On the chest of a small robot there is one push button. This part frames it and fills the pocket around it.

- Pocket in the chest wall: flat floor, 26.8 mm across, straight for 1.1 mm and then opening in a bevel. A 16.2 mm hole goes through its middle.
- Button: M16 barrel through that hole; head 17 mm across and 1.6 mm high. A nut behind the wall draws the head down onto this part.
- The button must stay easy to find and press with a fingertip.
- Load: a hand that pushes the chest may land here, with 100 N.
- Handled often, indoors.
- Needed: 3,000 a year.

The button's own nut can hold the ring, so it needs no fixing of its own. It is 26.5 mm across, which leaves 0.15 mm all round in the pocket, and its bore is 16.2 mm like the hole behind it.

Under the button's head lies a flat ledge 18.8 mm across and 1.8 mm thick. If 100 N lands on the head, the ledge bears it on about 21 mm², or 5 MPa, which is little for polycarbonate. From the ledge the face climbs outward to a crest 3.2 mm high, so that a finger slides in toward the button. The head ends at 3.4 mm and so stays just proud of the crest.

The shape is a plain ring with no undercut. It is moulded in a two-part tool that parts at its back.

The model, in OpenSCAD:

```openscad
// Button ring.

$fn = 96;

BUTTON_RING_D = 26.5;
BUTTON_HOLE = 16.2;

// A solid turned about z from its outline of (radius, z).
module lathe(points) {
    rotate_extrude() polygon(points);
}

r = BUTTON_RING_D / 2;

lathe([
    [BUTTON_HOLE / 2, 0],
    [r, 0],
    [r - 0.05, 2.8],
    [r - 1, 3.2],
    [r - 1.6, 2.6],
    [9.4, 1.8],
    [BUTTON_HOLE / 2, 1.8]
]);
```
